Please design the foot on which a soft finger stands and slides. Three fingers lift a module by curling from 0 to 110 degrees, so the contact moves from the foot's side to its end and a little past it.

The datum is the finger's flat end face, on an axis 3.8 mm above the finger's underside. The face is at least 16 mm wide round the axis and rises 11.7 mm above it. Behind it lies solid rubber, 6 mm deep, then an air chamber. A bonded seam crosses 1.7 mm above the axis. Just under the seam runs a cloth layer with an opening 5.4 mm wide and 4 mm deep, centred on the axis.

Each foot carries up to 0.5 N on a dry table top. It must not pull out when the finger drags, and may stand out 10 mm at most. We need 60 a year.

The contact turns through more than a right angle, so the foot is a ball. It is 9 mm across, with its centre 5 mm from the end face. I print it in hard resin and buff the ball, because a polished surface slides where rubber would drag. Sixty a year would not repay a mould.

A 3.6 mm neck, of which less than 0.1 mm shows, joins it to a collar, 7 mm across and 0.8 mm thick, which spreads the load on the rubber. The collar stops 0.3 mm short of the finger's underside. With 0.5 N at 5 mm, the neck sees 2.5 N·mm, or 0.55 MPa.

The start of the curl sets the ball's size. A 5.6 mm ball, centred 4 mm out, would lie 3.8 - 2.8 = 1 mm above the finger's underside, and the finger's rubber edge would drag on the table until the end had tilted about 13 degrees. The side of the 9 mm ball reaches 4.5 - 3.8 = 0.7 mm below the underside, and it stands out 5 + 4.5 = 9.5 mm. It holds the finger's end at least 0.7 mm off the table, so I ask the module's designer to let the fingers rest on their balls and not on their undersides.

Inside the finger, a blade 2 mm thick and 4.6 mm tall keeps the stud from turning. It sits off-centre and reaches 1.6 mm past the seam, so both rubber layers hold it. It goes 3 mm deep, which leaves 3 mm of rubber before the chamber. Barbs of 0.7 mm on each side resist pull, and clear the cloth's opening by 1 mm.

The model, in FreeCAD:

```python
"""Tip stud. Hard clear resin with a polished ball, which slides on the table. z = 0 is the face of its collar, which lies on the finger's end."""

import FreeCAD as App
import Part
from FreeCAD import Vector

BALL_D = 9  # its side reaches below the finger's underside, which lies 3.8 from the axis
BALL_OUT = 5
COLLAR_D = 7
COLLAR_T = 0.8
STUD_NECK_D = 3.6
SHANK_W, SHANK_H, STUD_DEPTH, STUD_BARB, STUD_BARB_L = 2, 4.6, 3, 0.7, 1.2  # a barbed blade, which reaches from the sole into the body


def stud_shank():
    """In the stud's coordinates: z = 0 is the finger's end, and -x is up"""
    half, barb_z = SHANK_W / 2, STUD_BARB_L - STUD_DEPTH
    side = [(half, -STUD_DEPTH), (half + STUD_BARB, barb_z - 0.5), (half + STUD_BARB, barb_z), (half, barb_z), (half, 0)]
    outline = side + [(-y, z) for y, z in reversed(side)]
    points = [Vector(SHANK_W / 2 + 0.3, y, z) for y, z in outline]
    profile = Part.Face(Part.makePolygon(points + points[:1]))
    return profile.extrude(Vector(-SHANK_H, 0, 0))


ball = Part.makeSphere(BALL_D / 2, Vector(0, 0, BALL_OUT))
neck = Part.makeCylinder(STUD_NECK_D / 2, BALL_OUT)
collar = Part.makeCylinder(COLLAR_D / 2, COLLAR_T)
stud = ball.multiFuse([neck, collar, stud_shank()]).removeSplitter()

result = stud
Part.show(result)
```
